A technician sets the transmitter's zero with a 2.5 mm screwdriver, through the wall of the electronics housing and without opening it. The blade must find the trimmer blind and must not touch the live board beside it.

Depths count from the outer face of the boss. A 6 mm hole runs inwards through 20 mm of aluminium and opens into the electronics room. At its mouth is a recess 11.6 mm in diameter and 1.15 deep, which also holds an O-ring 8 x 1.5. A flat cover plate closes the mouth in service and must press on that ring. The trimmer's screw faces the hole squarely at 32 mm.

It gets up to 85 °C inside. One goes in each transmitter, so 400 a year; it should simply drop in.

A plain sleeve does the job if it insulates, so it is acetal, turned and drilled from rod; 85 °C is within its range.

The 3 mm bore steers a 2.5 mm blade. The sleeve is 5.95 mm outside, a sliding fit in the 6 mm hole. Its inner end lies 31.8 mm from the boss's face, 0.2 mm short of the trimmer, so the blade meets nothing else on its way. The last 12 mm stand free in the room, held by the long fit in the wall.

A head of 7.8 mm rests on the floor of the recess and stops the sleeve from sliding in. It fits inside the O-ring and ends 0.05 mm below the face. The cover therefore presses on the ring, not on the plastic, and keeps the sleeve from falling out. No screw or glue is needed.

The model, in OpenSCAD:

```openscad
// Zero guide.

$fn = 96;

GUIDE_D = 6;
GUIDE_BORE = 3;
GUIDE_L = 31.8;
GUIDE_SINK = 1.15;
HEAD_D = 7.8;
CHAMFER = 0.2;

shank_r = (GUIDE_D - 0.05) / 2;
head_r = HEAD_D / 2;
bore_r = GUIDE_BORE / 2;
top = -0.05;

// Corners that face an end are chamfered.
module guide() {
    rotate_extrude()
        polygon([
            // shank
            [bore_r, -GUIDE_L],
            [shank_r - CHAMFER, -GUIDE_L],
            [shank_r, -GUIDE_L + CHAMFER],
            [shank_r, -GUIDE_SINK],
            // head
            [head_r - CHAMFER, -GUIDE_SINK],
            [head_r, -GUIDE_SINK + CHAMFER],
            [head_r, top - CHAMFER],
            [head_r - CHAMFER, top],
            [bore_r, top]
        ]);
}

guide();
```
